A test gantry stands on two ladder-shaped legs. This part closes one opening of a leg, so that nobody reaches or kicks through it.

- The opening is 480 mm wide between two posts and 340 mm high between two rungs.
- The posts are 80 mm deep. Their outer faces and those of the rungs are flush, and the panel should be flush with them too.
- Each post has two M5 threads in the face towards the opening, 12 mm behind the outer face and 130 mm above and below mid-height.
- On one leg a cable duct is screwed to the outer face of a post. It laps 20 mm over the opening, from 10 mm above the lower rung to beyond the upper one.
- The panel carries no frame load, but people lean on it.
- It must come off outwards with the frame standing. The leg's other side is open for tools.
- Indoor use; 80 a year.

The threads look into the opening, so the panel needs a surface along each post as well as a face. One sheet of 2 mm DC01, laser-cut and bent twice, gives both: a 479 mm wide face with a 24 mm flange at each side. The flanges also stiffen the two upright edges against leaning.

Each flange has two 5.5 mm holes, 260 mm apart and 12 mm behind the face, to meet the M5 threads. The bend's outside radius ends 4 mm behind the face and the hole begins at 9.25 mm, so the holes can be cut flat without being drawn out of shape by the bend.

The panel is 338 mm high, which leaves 1 mm to each rung for paint and sawing tolerance. The face is 479 mm wide, which leaves 0.5 mm to each post: at the opening's full 480 mm, paint alone would make it jam. Top and bottom stay unbent: the rungs lie 1 mm beyond those edges, and two more flanges would stiffen them against leaning but need corner cuts, while the screwed flanges already hold the face at both posts.

Behind the cable duct the panel misses the need to come off outwards, because the duct covers 20 mm of the opening. There it must go in and come out through the leg's open side; the opening is equally wide and high over the full 80 mm depth of the posts.

The model, in CadQuery:

```python
"""Leg panel. x points up and z outwards; the origin is the middle of the outer face."""

import cadquery as cq

BAR_T = 40
FRAME_Y = 280
FRAME_TOP = 1280
BASE_TOP = 135
RUNG_Z = (310, 690, 1070)
SHEET, PANEL_FLANGE, PANEL_SCREW, PANEL_GAP, SIDE_GAP = 2, 24, 12, 1, 0.5  # the gaps are those to each rung and to each post
INNER_Y = FRAME_Y - BAR_T
FIELDS = list(zip((BASE_TOP, *(z + BAR_T / 2 for z in RUNG_Z)), (*(z - BAR_T / 2 for z in RUNG_Z), FRAME_TOP)))  # bottom and top of each opening in the leg, from the lowest up; this panel closes the second
PANEL_SCREWS = (44, 260, 260, 110)  # screws apart in each opening
PANEL_Y = INNER_Y - SIDE_GAP  # half the face's width
CLEARANCE = {3: 3.4, 4: 4.5, 5: 5.5, 6: 6.6, 8: 9, 10: 11, 12: 13.5}


def panel_height(field):
    return FIELDS[field][1] - FIELDS[field][0] - 2 * PANEL_GAP


def rounded_block(height, width, depth, radius):
    """Block on the flanges' edges, with its two long outer edges rounded."""
    return (
        cq.Workplane("XY", origin=(0, 0, -PANEL_FLANGE))
        .box(height, width, depth, centered=(True, True, False))
        .edges("|X and >Z")
        .fillet(radius)
    )


field = 1

# a bent sheet with an inside radius of one thickness
panel = rounded_block(panel_height(field), 2 * PANEL_Y, PANEL_FLANGE, 2 * SHEET).cut(
    rounded_block(panel_height(field), 2 * (PANEL_Y - SHEET), PANEL_FLANGE - SHEET, SHEET)
)

# screw holes through both flanges
screws = (
    cq.Workplane("XZ", origin=(0, 0, -PANEL_SCREW))
    .pushPoints([(-PANEL_SCREWS[field] / 2, 0), (PANEL_SCREWS[field] / 2, 0)])
    .circle(CLEARANCE[5] / 2)
    .extrude(INNER_Y, both=True)
)

result = panel.cut(screws)
```
